A toothed belt serves as the track of a small crawler, and this wheel drives it. Measure z from the wheel's inner face outward.

Belt: HTD 3M, 3 mm pitch, 13.3 ± 0.2 wide; its path is laid out for 73 teeth round the wheel. Two loose guide discs, 0.8 mm thick with a 57.15 mm bore, must end up fixed against the two sides of the teeth.

Axle: 10 mm, ending at z = 11.5, with an M6 thread in its end and a flat 0.5 deep over its last 7 mm. The bearing's inner ring, 12.9 mm outside, ends at z = 4 and is to be clamped by the wheel. The fixed bearing housing round it, 25 mm across, also ends at z = 4. Three screw heads on a 32 mm circle reach z = 0.7.

Torque is 0.4 N m, 1.2 at peak, either way, at 50 rpm in dusty air. Crews must be able to take the wheel off with hand tools. Output: 120 wheels a year.

Seventy-three teeth at 3 mm make 219 mm round the belt's cords, which puts the tooth tips at 69 mm. The wheel is turned from 6061 bar, and its grooves are then milled with a form cutter: 1.22 deep with a round 1.85 mm bottom. The toothed band is 14 mm wide, which leaves the belt some side play.

A 57 mm step, 1.5 mm wide, on each side centres a guide disc. The step's edge is rolled over the disc and holds it without screws.

The inside is hollowed to 52 mm across and 10 deep round a 25 mm hub, whose face stands back to z = 4.5, so housing and screw heads stay clear. Only a 12.5 mm nose reaches z = 4, and it touches the bearing's inner ring alone.

A countersunk M6 screw through the hub's 5 mm end wall clamps it to the axle. An M4 set screw on the flat keeps the hub from turning on the axle. A 4.2 mm way through one tooth lets the key reach it. Four 10 mm holes pierce the web.

The part in FreeCAD (millimetres):

```python
"""Drive wheel."""

import FreeCAD as App
import Part
from FreeCAD import Vector
from math import atan2, cos, degrees, radians, sin, sqrt

TEETH = 73
TOOTH_TURN = 360 / TEETH
WHEEL_D = 69
GROOVE_D, GROOVE_H, TIP_R, FLANK = 1.85, 1.22, 0.2, 8
TOOTH_BAND = 14
FLANGE_T = 0.8
STEP_D, STEP_H = 57, 1.5
SWAGE, SWAGE_H, SWAGE_RUN = 0.75, 0.4, 2  # the step's edge, rolled down over the guide disc
WHEEL_W = TOOTH_BAND + 2 * STEP_H
WHEEL_HOLES, WHEEL_HOLE_D, WHEEL_HOLE_PCD = 4, 10, 41
POCKET_D, HUB_D, POCKET_H = 52, 25, 10
WHEEL_SET_Z, WHEEL_SET_TURN, WHEEL_SET_WAY = 7.5, 9.5 * TOOTH_TURN, 4.2  # reached through the middle of a tooth
HUB_Z, WHEEL_NOSE, WHEEL_WEB = 4, 0.5, 5  # the drive wheel's hub stands back for the bearing housing
CLEAR = {2: 2.2, 3: 3.4, 4: 4.5, 6: 6.6}
SUNK_D = {3: 6.72, 6: 13.44}
BREAK = 0.3
B6800 = (10, 19, 5, 12.9)
AXLE_D = B6800[0]
ABUT_D = 12.5
Z_AXIS = Vector(0, 0, 1)


def polar(r, angle, x=0, y=0):
    return Vector(x + r * cos(radians(angle)), y + r * sin(radians(angle)), 0)


def turned(*points):
    """A round piece, from the (diameter, z) corners of its half section."""
    corners = [Vector(d / 2, 0, z) for d, z in points]
    half = Part.Face(Part.makePolygon(corners + corners[:1]))
    return half.revolve(Vector(0, 0, 0), Z_AXIS, 360)


def toothed_outline():
    """One round-bottomed groove on +X and the land beside it, set all round."""
    root = WHEEL_D / 2 - GROOVE_H
    centre = root + GROOVE_D / 2
    foot = polar(GROOVE_D / 2, 90 + FLANK, centre)

    # the tip radius touches the flank and the rim
    normal = polar(1, 90 + FLANK)
    offset = centre * normal.x + GROOVE_D / 2 + TIP_R
    along = sqrt((WHEEL_D / 2 - TIP_R) ** 2 - offset ** 2)
    tip = normal * offset + polar(along, FLANK)
    outward = Vector(tip).normalize()
    flank_end = tip - normal * TIP_R
    tip_mid = tip + (outward - normal).normalize() * TIP_R
    rim = tip + outward * TIP_R

    def below(p):
        return Vector(p.x, -p.y, 0)

    half_mouth = degrees(atan2(rim.y, rim.x))
    tooth = [
        Part.Arc(below(rim), below(tip_mid), below(flank_end)).toShape(),
        Part.LineSegment(below(flank_end), below(foot)).toShape(),
        Part.Arc(below(foot), Vector(root, 0, 0), foot).toShape(),
        Part.LineSegment(foot, flank_end).toShape(),
        Part.Arc(flank_end, tip_mid, rim).toShape(),
        Part.Arc(rim, polar(WHEEL_D / 2, TOOTH_TURN / 2),
                 polar(WHEEL_D / 2, TOOTH_TURN - half_mouth)).toShape(),
    ]
    edges = [edge.rotated(Vector(0, 0, 0), Z_AXIS, k * TOOTH_TURN) for k in range(TEETH) for edge in tooth]
    return Part.Face(Part.Wire(edges))


def wheel_body(swaged):
    """The toothed body, its hub not yet bored; z = 0 is the inner face. Before swaging the guide discs' steps are plain."""
    edge = [(STEP_D, 0), (STEP_D, STEP_H)]
    if swaged:
        lip, seat = STEP_D + 2 * SWAGE, STEP_H - FLANGE_T
        edge = [(STEP_D - 2 * SWAGE_RUN, 0), (STEP_D, seat - SWAGE_H), (lip, seat - SWAGE_H), (lip, seat), (STEP_D, seat), (STEP_D, STEP_H)]
    body = turned((0, 0), *edge, *[(d, WHEEL_W - z) for d, z in edge[::-1]], (0, WHEEL_W))
    outline = toothed_outline()
    outline.translate(Vector(0, 0, STEP_H))
    body = body.fuse(outline.extrude(Vector(0, 0, TOOTH_BAND))).removeSplitter()

    pocket = Part.makeCylinder(POCKET_D / 2, POCKET_H).cut(Part.makeCylinder(HUB_D / 2, POCKET_H))
    body = body.cut(pocket)
    for k in range(WHEEL_HOLES):
        place = polar(WHEEL_HOLE_PCD / 2, k * 360 / WHEEL_HOLES)
        body = body.cut(Part.makeCylinder(WHEEL_HOLE_D / 2, 2 * WHEEL_W, place))
    return body


swaged = True

floor, sunk = WHEEL_W - WHEEL_WEB, (SUNK_D[6] - CLEAR[6]) / 2
wheel = wheel_body(swaged)
wheel = wheel.cut(turned((0, 0), (POCKET_D - 2, 0), (POCKET_D - 2, HUB_Z + WHEEL_NOSE), (ABUT_D, HUB_Z + WHEEL_NOSE), (ABUT_D, HUB_Z),
                         (AXLE_D + 2 * BREAK, HUB_Z), (AXLE_D, HUB_Z + BREAK), (AXLE_D, floor), (CLEAR[6], floor),
                         (CLEAR[6], WHEEL_W - sunk), (SUNK_D[6], WHEEL_W), (0, WHEEL_W)))

# the set screw's way in through the rim, then its hole in the hub
outward = polar(1, WHEEL_SET_TURN)
set_centre = Vector(0, 0, WHEEL_SET_Z)
wheel = wheel.cut(Part.makeCylinder(WHEEL_SET_WAY / 2, (WHEEL_D - WHEEL_HOLE_PCD) / 2,
                                    set_centre + outward * (WHEEL_D / 2), outward * -1))
wheel = wheel.cut(Part.makeCylinder(4 / 2, POCKET_D / 2, set_centre, outward))

result = wheel.removeSplitter()
Part.show(result)
```
